A shop robot's battery, 320 x 176 x 82 mm and 7.8 kg, slides in lengthways from the side and must be held above the floor plate. Measured from the plate's top and the battery's middle, its underside is 46 mm up. M5 screws come up through the plate 135 mm toward the door and 128 mm away from it, each 106 mm either side of the centreline. A drive wheel 40 mm wide turns under the battery, centred 122 mm toward the door, and its top rises to 42 mm. Foam pads, 70 x 50 mm and 4 mm thick when fitted, sit at mid-height on both battery ends. The door closes 164 mm from the middle and is held by two M5 screws 36 mm apart, 17 mm up. A kerb strike raises the battery's load to about 195 N. We need 150 a year.

The battery needs a bridge, since the wheel takes the space beneath it. I fold one from 3.04 mm 5052 sheet, with four legs whose feet take clinch nuts over the given screws.

The span between legs is 263 mm. With 195 N spread along it, the 162 mm wide floor sees 195 x 263/8 ÷ (162 x 3.04²/6) = 26 MPa, even before the side guides help. The guides stand 26 mm high and leave 1 mm each side, so the battery slides but can't wander.

At the far end a stop rises 69 mm, enough to back the whole pad. At the near end the floor turns down 41 mm into a lip that takes the door's screws, so nothing stands in the battery's way. The floor's underside would clear the raised wheel by only about 1 mm, so a 50 x 75 mm window is cut there.

CAD program (CadQuery, mm):

```python
"""Battery tray. A bridge on four legs, with guides along the battery, a stop behind it and a lip for the door.
The origin lies 121.04 below the plate's top and 68 from the battery's middle, away from the door; the door is toward -x."""

import cadquery as cq

THICK = 3.04
BEND_R = 3.5
PAN_Z = 118
PAN_TOP = PAN_Z + THICK
BATTERY_X, BATTERY_Z, BATTERY_SIZE = -68, 167, (320, 176, 82)       # it slides out over the right wheel
PAD_FITTED = 4
PAD_Z = 208
DOOR_X, STOP_X = (BATTERY_X + sx * (BATTERY_SIZE[0] / 2 + PAD_FITTED) for sx in (-1, 1))
TRAY_LEG_X, TRAY_LEG_W, DOOR_Z = (-203, 60), 36, (126, 240)
WHEEL_D = 150
WHEEL_W = 40
WHEEL_X = 190
WHEEL_WELL = (WHEEL_W + 10, WHEEL_D + 2, 6)
CLINCH_HOLE = 6.4
Z = cq.Vector(0, 0, 1)
BOTH = (-1, 1)

BATTERY_TRAY_SCREWS = [(x, sy * (BATTERY_SIZE[1] / 2 + 18)) for x in TRAY_LEG_X for sy in BOTH]
DOOR_SCREWS = [(sy * 18, 0) for sy in BOTH]


def fold(middle, points, t, width, r=BEND_R):
    """A folded strip, width across the plane. One face runs through the points, with the sheet on their left."""
    near = [cq.Vector(*p) for p in points]
    ways = [(b - a).normalized() for a, b in zip(near, near[1:])]
    lefts = [Z.cross(w) for w in (ways[0], *ways, ways[-1])]
    far = [p + (a + b) * (t / (1 + a.dot(b))) for p, a, b in zip(near, lefts, lefts[1:])]
    strip = (
        middle.workplane(offset=-width / 2)
        .polyline([(p.x, p.y) for p in near + far[::-1]])
        .close()
        .extrude(width)
    )
    for k in range(1, len(ways)):
        inside, outside = (far[k], near[k]) if ways[k - 1].cross(ways[k]).z > 0 else (near[k], far[k])
        for corner, radius in ((inside, r), (outside, r + t)):
            at = middle.plane.toWorldCoords((corner.x, corner.y)).toTuple()
            strip = strip.edges(cq.selectors.NearestToPointSelector(at)).fillet(radius)
    return strip


half, under = BATTERY_SIZE[1] / 2, BATTERY_Z - THICK
leg, guide = half + 3, half + 1 + THICK

part = fold(
    cq.Workplane("XZ"),
    [(STOP_X, PAD_Z + 28), (STOP_X, BATTERY_Z), (DOOR_X, BATTERY_Z), (DOOR_X, DOOR_Z[0])],
    THICK,
    2 * half - 14,
)
for x in TRAY_LEG_X:
    part = part.union(fold(
        cq.Workplane("YZ", origin=(x, 0, 0)),
        [(-leg - 26, PAN_TOP), (-leg, PAN_TOP), (-leg, under), (leg, under), (leg, PAN_TOP), (leg + 26, PAN_TOP)],
        THICK,
        TRAY_LEG_W,
    ))
part = part.union(fold(
    cq.Workplane("YZ", origin=(sum(TRAY_LEG_X) / 2, 0, 0)),
    [(-guide, BATTERY_Z + 26), (-guide, under), (guide, under), (guide, BATTERY_Z + 26)],
    THICK,
    TRAY_LEG_X[1] - TRAY_LEG_X[0] - 60,
))

# more room over the raised wheel, which stops about 1 below the floor
well = (
    cq.Workplane("XY", origin=(-WHEEL_X, 0, under))
    .rect(WHEEL_WELL[0], WHEEL_D / 2)
    .extrude(THICK)
    .edges("|Z")
    .fillet(WHEEL_WELL[2])
)
tray_holes = (
    cq.Workplane("XY", origin=(0, 0, PAN_Z))
    .pushPoints(BATTERY_TRAY_SCREWS)
    .circle(CLINCH_HOLE / 2)
    .extrude(7)
)
door_holes = (
    cq.Workplane("YZ", origin=(DOOR_X - THICK, 0, DOOR_Z[0] + 12))
    .pushPoints(DOOR_SCREWS)
    .circle(CLINCH_HOLE / 2)
    .extrude(7)
)

result = part.cut(well).cut(tray_holes).cut(door_holes)
```
